This is the upper edge of the floating bumper round the front half of a 3.9 kg robot vacuum cleaner, which hits furniture at 0.3 m/s. Heights are from the floor, positions from the robot's centre. It joins a polycarbonate band below: top at 72.3 mm, outer radius 171.4 mm, with a 1 mm high tongue between radii 169.5 and 170.45 mm. It travels 5 mm back and 3.5 mm sideways over a cover 3 mm thick with its top at 77 mm, round a trim of 148 mm radius. In front a carrying handle 127 mm wide takes the trim's place: its edge stands at 149 mm radius, 78.8 to 81 mm high, with a notch of 15 mm radius round a point 159 mm ahead. On each side the cover's notch fits a 5 mm circle, 156 mm out and 14 mm ahead. A lens with a 13.4 mm foot stands at 82.2 mm height, 160.5 mm ahead, on two 2.2 mm screws 8.6 mm apart, its lead in the middle. Fixed guards begin on a line through a point 154 mm out and 3 mm behind, slanting back by 31°. Yearly need: 300,000.

PC-ABS takes knocks and welds to the polycarbonate band. The section is an arch about 2 mm thick, open below, so the mould's core fills it.

Its inner lip stands at 154 mm radius, 6 mm from the trim, which leaves 1 mm at full travel, and it ends 0.2 mm above the cover. The handle is only 5 mm away, so less than 0.1 mm remains there at full travel, and with moulding tolerances the lip will strike it. The handle's designer is therefore asked to set its edge back by 1 mm, to 148 mm radius, which leaves 1 mm there too. The ends are cut on the guards' slant, 7 mm ahead of them, so 1.7 mm remains between the slanted faces when the bumper is pushed in.

At the foot a rebate takes the band's tongue, and the 0.9 mm of wall left outside it hides the weld. Two 5 mm pegs reach down into the cover's notches, to 74.2 mm, so they do not project below the cover.

The lens stands on a boss with a floor 2.1 mm thick. The boss is hollow below, so the screws' heads are sunk, and a 3 mm hole passes the lead. Its rear reaches in to 150 mm ahead of the centre, where the handle's notch leaves it 1 mm at full travel.

Solid pegs and a solid rear of the boss would be 5 mm thick on a 2 mm arch, so they would cool slowly and leave sink marks on top. Each peg therefore has a 2.5 mm core hole from below, which runs up to the arch and leaves a wall of about 1.2 mm. The boss has a second hollow behind the first, as deep as that one and with walls of 2 mm.

The part in FreeCAD (millimetres):

```python
"""Bumper rim."""

import math
import FreeCAD as App
import Part
from FreeCAD import Vector

DRAFT = 0.6  # degrees, on moulded walls over 3 high
CLEAR = 2.5
RIM_R, RIM_IN, RIM_TOP = 171.4, 154, 82
RIM_OUTSIDE = [(171.3, 74.5), (165.5, 80), (155.5, RIM_TOP), (154.1, 81.2)]
RIM_INSIDE = [(156, 79.6), (164.5, 77.9), (169.3, 73.4)]
BAND_TOP = 72.3
RIM_REBATE = [(168, BAND_TOP), (170.5, BAND_TOP), (170.5, BAND_TOP + 1), (168, BAND_TOP + 1)]
BUMPER_END = (154, -4)
BUMPER_END_ANGLE = 31
GUIDE_PEG = (156, -14)
GUIDE_PEG_D = 5
TURRET = (0, -160.5)
TURRET_SCREW_X = 4.3
TURRET_SEAT = 80.1
COVER_Z = 74
COVER_TOP = 77


def polar(r, angle, centre=(0, 0)):
    return (centre[0] + r * math.cos(math.radians(angle)), centre[1] + r * math.sin(math.radians(angle)))


def heading(a, b):
    return math.degrees(math.atan2(b[1] - a[1], b[0] - a[0]))


def both(*points):
    """Each point and its mirror image in the robot's middle plane."""
    return [(s * p[0], p[1]) for p in points for s in (1, -1)]


def lean(depth):
    """How far a drafted wall moves over that depth."""
    return depth * math.tan(math.radians(DRAFT))


def lobes(circles, z):
    """The outline at z that a belt takes round the circles (centre, radius), which are listed anticlockwise."""
    pairs = list(zip(circles, circles[1:] + circles[:1]))
    ways = [heading(a, b) - math.degrees(math.acos((ra - rb) / math.dist(a, b))) for (a, ra), (b, rb) in pairs]
    edges = []
    for ((a, ra), (b, rb)), before, way in zip(pairs, ways[-1:] + ways, ways):
        start = Vector(*polar(ra, before, a), z)
        middle = Vector(*polar(ra, before + (way - before) % 360 / 2, a), z)
        end = Vector(*polar(ra, way, a), z)
        edges.append(Part.Arc(start, middle, end).toShape())
        edges.append(Part.LineSegment(end, Vector(*polar(rb, way, b), z)).toShape())
    return Part.Wire(edges)


def drafted_lobes(circles, z0, z1):
    """A solid with the outline's full size at z0 that narrows toward z1 by the draft."""
    inset = lean(abs(z1 - z0))
    narrow = [(centre, r - inset) for centre, r in circles]
    return Part.makeLoft([lobes(circles, z0), lobes(narrow, z1)], True, True)


def drafted_discs(points, d, z0, z1):
    """Round pegs with diameter d at z0 that narrow toward z1 by the draft."""
    h = abs(z1 - z0)
    return [Part.makeCone(d / 2, d / 2 - lean(h), h, Vector(*p, z0), Vector(0, 0, z1 - z0)) for p in points]


def holes(points, d, z0, z1):
    return [Part.makeCylinder(d / 2, z1 - z0, Vector(*p, z0)) for p in points]


def ring(profile, a0=0, a1=360):
    """The profile (r, z) revolved about the upright axis."""
    points = [Vector(r, 0, z) for r, z in profile]
    face = Part.Face(Part.makePolygon(points + points[:1]))
    solid = face.revolve(Vector(0, 0, 0), Vector(0, 0, 1), a1 - a0)
    return solid.rotated(Vector(0, 0, 0), Vector(0, 0, 1), a0)


def behind_bumper(z, gap=0):
    """The outline at z of all that lies behind the bumper's slanted ends."""
    inner, outer = (polar(r, BUMPER_END_ANGLE, (BUMPER_END[0], BUMPER_END[1] + gap)) for r in (-20, 50))
    half = [inner, outer, (outer[0], 200)]
    points = [Vector(x, y, z) for x, y in half + [(-x, y) for x, y in half[::-1]]]
    return Part.makePolygon(points + points[:1])


def rim_profile(low):
    """The rim's section, with its outer wall running down to low."""
    lip = COVER_TOP + 0.2
    return [(RIM_R, low), *RIM_OUTSIDE, (RIM_IN, lip), (155.9, lip), *RIM_INSIDE, (RIM_INSIDE[-1][0], low)]


def turret_seat(z0, z1):
    seat = drafted_lobes([(TURRET, 7.2), ((0, TURRET[1] + 2), 8.5)], z0, z1)
    return seat.common(drafted_discs([(0, 0)], 2 * 166.5, z0, z1)[0])


part = ring(rim_profile(BAND_TOP), 170, 370)
part = part.cut(ring(RIM_REBATE, 170, 370))  # rebate for the band's tongue

z0, z1 = RIM_TOP + 1, BAND_TOP - 1
gap = lean(z0 - z1) / math.cos(math.radians(BUMPER_END_ANGLE))
part = part.cut(Part.makeLoft([behind_bumper(z0), behind_bumper(z1, gap)], True, True))

part = part.fuse(turret_seat(COVER_TOP + 0.2, RIM_TOP + 0.2)).removeSplitter()

# hollow of 13.4 x 5 with corners of 2.4
x, y, r = 13.4 / 2 - 2.4, 5 / 2 - 2.4, 2.4
corners = [((TURRET[0] + i * x, TURRET[1] + j * y), r) for i, j in ((-1, -1), (1, -1), (1, 1), (-1, 1))]
part = part.cut(drafted_lobes(corners, COVER_TOP, TURRET_SEAT))

# second hollow, against sink marks
depth = TURRET_SEAT - COVER_TOP - 0.2
hollow = Part.makeCylinder(13 / 2, depth, Vector(0, TURRET[1] + 2, COVER_TOP + 0.2))
hollow = hollow.common(Part.makeBox(14, 6, depth, Vector(-7, TURRET[1] + 4.5, COVER_TOP + 0.2)))
part = part.cut(hollow)

part = part.cut(holes(both((TURRET_SCREW_X, TURRET[1])), CLEAR, 79, RIM_TOP + 1))
part = part.cut(holes([TURRET], 3, 79, RIM_TOP + 1))

# pegs that float in the inner cover's notches
part = part.fuse(drafted_discs(both(GUIDE_PEG), GUIDE_PEG_D, 79.8, COVER_Z + 0.2)).removeSplitter()
# cored up to the arch, against sink marks
part = part.cut(drafted_discs(both(GUIDE_PEG), GUIDE_PEG_D / 2, COVER_Z + 0.2, 79.5))

result = part.removeSplitter()
Part.show(result)
```
